Anyone who wants to stop this robotic mower hits one bar on top of it. Design that bar. Heights are from the console's top face, x from its middle, y from its centre; mm.

- It sits in a well about 100 × 40 and 7 deep, which rain can enter
- Two guide sleeves stand in the well at (±36, 123), from height −18 to +1, with a bore of 7.8 at the top and 8.1 at the foot, and 12.1 outside at the top
- Round each sleeve stands a spring, 15 outside, 11 long when fitted, on the well's floor; it pushes with 3.4 N
- Below the floor, two sensors at (±16, 123) watch two magnets, 6 × 3, whose lower faces must rest at −3.5
- Travel 3; the sensors trip after 1.1
- A fist may strike with 200 N, also at one end
- Found at a glance, in sun and rain; 10,000 a year

Red ASA, because the colour has to last outdoors. The bar stands 6.5 mm proud and fills the well but for 0.9 mm all round, so a flat hand finds it.

It is a shell with a 2.5 mm top. Two posts, 6.9 mm at the foot, run down the sleeves. They have 0.5 to 1.2 mm of play, so a press at one end tilts the bar and doesn't jam it. A screw and washer under each post hold it against the springs.

The underside of the top lies at height 4, 3 mm above the sleeves, and lands on them. Even if one sleeve takes the whole 200 N, its 67 mm² see only 3 MPa. The magnets then stand 0.5 mm above the floor, and that is too little for a blow in the middle: between the sleeves' inner edges, 60 mm apart, 200 N bends the bar (340 mm⁴, 2200 MPa) by 0.8 mm at the magnets, and they would strike the floor. So the magnets' bosses reach 0.3 mm past them, to −3.8: at full travel they still clear the floor by 0.2 mm, and under such a blow plastic lands and not a magnet.

Two short bosses hold the magnets at −3.5, in open seats. Posts, seats and rim all draw the same way, so the mould needs no side core.

The model, in FreeCAD:

```python
"""Stop bar."""

import math
import FreeCAD as App
import Part
from FreeCAD import Vector

WALL = 2.5  # small covers and trim
GLUE_GAP = 0.15
MAGNET_D, MAGNET_T = 6, 3
SMALL = (2.9, 6, 2.35, 3.4)
STOP = ((0, 109), (18, 109), (32, 109), (42, 110), (48, 115), (49, 123), (44, 133), (32, 142), (16, 146), (0, 147))
STOP_TOP, STOP_FOOT = 6.5, -1
STOP_SLEEVE = -18
STOP_POST = (36, 123)
STOP_MAGNET = (16, 123)
STOP_MAGNET_Z = -3.5
STOP_BOSS = STOP_MAGNET_Z - 0.3  # the magnets' bosses reach past them, and meet the well's floor first


def lean(length, degrees):
    return abs(length) * math.tan(math.radians(degrees))


def both(points):
    """The points and their mirror images across the middle plane."""
    return [(side * x, y) for x, y in points for side in (-1, 1)]


def peg(d, z0, z1, at=(0, 0), draft=0.6):
    """A round boss or core pin, d across at z0, that narrows by its draft toward z1."""
    return Part.makeCone(d / 2, d / 2 - lean(z1 - z0, draft), z1 - z0, Vector(at[0], at[1], z0))


def outline(half, inset=0.0, z=0.0):
    """The smooth closed line through the points of its +x half, drawn in by inset."""
    points = [*half, *((-x, y) for x, y in half[-2:0:-1])]
    curve = Part.BSplineCurve()
    curve.interpolate(Points=[Vector(x, y, z) for x, y in points], PeriodicFlag=True)
    line = curve.toShape()
    spots = [line.getParameterByLength(line.Length * k / 60) for k in range(60)]
    inner = Part.BSplineCurve()
    inner.interpolate(
        Points=[line.valueAt(t) + Vector(0, 0, 1).cross(line.tangentAt(t)) * inset for t in spots],
        PeriodicFlag=True,
        Parameters=[float(k) for k in range(61)],
    )
    return Part.Wire([inner.toShape()])


def pad(half, *levels):
    """A solid on that outline, through (inset, z) levels."""
    return Part.makeLoft([outline(half, inset, z) for inset, z in levels], True, True)


ceiling = STOP_TOP - WALL
bar = pad(STOP, (0, STOP_FOOT), (0, STOP_FOOT + 1.8), (0.25, STOP_TOP - 1.6), (0.7, STOP_TOP - 0.5), (1.8, STOP_TOP))
bar = bar.cut(pad(STOP, (2.1, STOP_FOOT), (2.4, ceiling)))
bar = bar.multiFuse(
    [peg(6.9, STOP_SLEEVE, ceiling, p, -0.5) for p in both([STOP_POST])]
    + [peg(9, STOP_BOSS, ceiling, p, -1) for p in both([STOP_MAGNET])]
)
for p in both([STOP_POST]):
    bar = bar.cut(peg(SMALL[2] + 0.15, STOP_SLEEVE, ceiling, p, 0.5))
for p in both([STOP_MAGNET]):
    bar = bar.cut(peg(MAGNET_D + GLUE_GAP, STOP_BOSS, STOP_MAGNET_Z + MAGNET_T, p))
    bar = bar.cut(peg(4.5, STOP_MAGNET_Z + MAGNET_T, ceiling, p))

result = bar
Part.show(result)
```
